This piece joins a six-axis robot arm to the deck of a mobile base. Heights are from the deck; the base's nose points to −x.

- Deck: eight M6 threads on a 152 mm circle, the first at 22.5°. Two 6 mm dowels stand 8 mm proud at y = ±65. Any arm must fit any deck.
- Arm's first joint, from above: a steel flange 86.9 mm across, its face at 37 mm. Twelve M4 screws enter it from below on a 77 mm circle, at 0°, 22.5° and 67.5° of each quarter, with one 3 mm dowel at 78.75°. A boss 24 mm across stands 3 mm below that face.
- The joint's housing, 119 mm across, turns above 53 mm.
- A cable bundle comes down the middle.
- A round M16 connector with a 32 mm cap faces the nose at 19 mm height.
- Load: 242 N m, tilting or twisting, when a joint brake stops the arm.
- Workshop air with splashes; 120 a year.

The load path runs from a 77 mm screw circle out to a 152 mm one, so the natural shape is a cone, turned from 6061 and then milled. It is 174 mm across at the deck and 121 at the top, and ends at 52.4 mm, 0.6 below the turning housing.

The flange sits in an 87 mm recess on a 6 mm web. Its screws lie only 5 mm inside the recess wall, so the web hardly bends: tilting puts about 4 × 242 / (12 × 0.077) = 1,050 N on the worst screw. Twisting asks more, since only friction holds it: 242 / 0.0385 = 6,290 N round the circle, or at a coefficient of 0.15 a clamping force of 3,490 N on each screw. Class 8.8 gives about 4,000 N when new, too little once the joint has bedded in, so these screws are of class 12.9 and both faces are degreased. A 100 mm room underneath gives access to those screws and space for the cables.

The deck bolts sit in 12 mm pockets that are open to the rim, so a screw slides in from the side under the overhanging arm. Each clamps 9 mm of metal. One dowel gets a reamed hole. The other gets an 8 × 6.03 mm slot pointing at it, which takes up spacing errors between decks. A flat spot face 33 mm across seats the connector. Paint stays off the machined seats.

The part in CadQuery (millimetres):

```python
"""Foot."""

import math
import cadquery as cq

CLEAR = {2.5: 2.9, 3: 3.4, 4: 4.5, 5: 5.5, 6: 6.6, 8: 9, 10: 11}
SLIP = 0.03
DOWEL_SLOT = (8, 6 + SLIP)  # of two dowels one stands in a reamed hole, and the other in a slot that points at it
LEAD_IN = 0.5
SEAM = 0.6  # running gap between two links
SHOULDER_HEIGHT = 188
EIGHT_ANGLES = [22.5 + 45 * k for k in range(8)]
DOWEL_D = 3

# the large drive
LARGE_OUT_D = 85
LARGE_OUT_PCD = 77
LARGE_OUT_N = 12  # screws from a link into the gear
LARGE_DOWEL_ANGLE = 101.25
LARGE_TUBE_D = 18
LARGE_FLANGE_D = LARGE_OUT_D + 2
LARGE_BOSS_D = LARGE_TUBE_D + 6
LARGE_OUT_ANGLES = sorted(EIGHT_ANGLES + [90 * k for k in range(LARGE_OUT_N - 8)])

# the shoulder's housing
SHOULDER_R = 59.5
SHOULDER_LEG = 135  # to the seam
SHOULDER_LEG_OUT = 151  # to the output flange's face

FOOT_D, FOOT_RIM, FOOT_NECK, FOOT_PCD, FOOT_POCKET, FOOT_WEB, FOOT_ROOM = 174, 9, 44, 152, 12, 6, 100
FOOT_DOWELS, FOOT_DOWEL_DEPTH = [(0, -65), (0, 65)], 10
SOCKET_Z, SOCKET_SEAT, SOCKET_THREAD, SOCKET_D = 19, 70, 16, 32


def polar(diameter, angles):
    return [(diameter / 2 * math.cos(math.radians(a)), diameter / 2 * math.sin(math.radians(a))) for a in angles]


FOOT_H = SHOULDER_HEIGHT - SHOULDER_LEG - SEAM
FOOT_SEAT = SHOULDER_HEIGHT - SHOULDER_LEG_OUT
FOOT_UNDER = FOOT_SEAT - FOOT_WEB
FOOT = [  # half section, (radius, z)
    (FOOT_ROOM / 2, LEAD_IN),
    (FOOT_ROOM / 2 + LEAD_IN, 0),
    (FOOT_D / 2 - LEAD_IN, 0),
    (FOOT_D / 2, LEAD_IN),
    (FOOT_D / 2, FOOT_RIM),
    (SHOULDER_R + 5, FOOT_NECK),
    (SHOULDER_R + 1, FOOT_H),
    (LARGE_FLANGE_D / 2 + LEAD_IN, FOOT_H),
    (LARGE_FLANGE_D / 2, FOOT_H - LEAD_IN),
    (LARGE_FLANGE_D / 2, FOOT_SEAT),
    (LARGE_BOSS_D / 2 + 1, FOOT_SEAT),
    (LARGE_BOSS_D / 2 + 1, FOOT_UNDER + LEAD_IN),
    (LARGE_BOSS_D / 2 + 1 + LEAD_IN, FOOT_UNDER),
    (FOOT_ROOM / 2, FOOT_UNDER),
]
FOOT_GEAR_DOWEL = polar(LARGE_OUT_PCD, [180 - LARGE_DOWEL_ANGLE])  # the drive stands on its head

foot = cq.Workplane("XZ").polyline(FOOT).close().revolve(360, (0, 0), (0, 1))

# the bolts' pockets are open to the rim
pockets = (
    cq.Workplane("XY", origin=(0, 0, FOOT_RIM))
    .polarArray(FOOT_D / 2, EIGHT_ANGLES[0], 360, 8)
    .slot2D(FOOT_D - FOOT_PCD + FOOT_POCKET, FOOT_POCKET)
    .extrude(FOOT_H)
)
bolt_holes = cq.Workplane("XY").pushPoints(polar(FOOT_PCD, EIGHT_ANGLES)).circle(CLEAR[6] / 2).extrude(FOOT_H)
foot = foot.cut(pockets).cut(bolt_holes)

# screws and dowel of the gear
seat = cq.Workplane("XY", origin=(0, 0, FOOT_SEAT))
foot = foot.cut(seat.pushPoints(polar(LARGE_OUT_PCD, LARGE_OUT_ANGLES)).circle(CLEAR[4] / 2).extrude(-FOOT_WEB))
foot = foot.cut(seat.pushPoints(FOOT_GEAR_DOWEL).circle(DOWEL_D / 2).extrude(-FOOT_WEB))

# dowels in the underside; the reamer stops short of the floor
dowel_hole = (
    cq.Workplane("XY")
    .center(*FOOT_DOWELS[0])
    .circle(6 / 2)
    .extrude(FOOT_DOWEL_DEPTH - 0.5)
    .faces(">Z")
    .workplane()
    .circle((6 - 0.2) / 2)
    .extrude(0.5)
)
dowel_slot = cq.Workplane("XY").center(*FOOT_DOWELS[1]).slot2D(*DOWEL_SLOT, 90).extrude(FOOT_DOWEL_DEPTH)
foot = foot.cut(dowel_hole).cut(dowel_slot)

# socket
socket = cq.Workplane("YZ", origin=(-SOCKET_SEAT, 0, SOCKET_Z))
foot = foot.cut(socket.circle(SOCKET_D / 2 + 0.5).extrude(-25))
foot = foot.cut(socket.circle(SOCKET_THREAD / 2).extrude(25))

result = foot
```
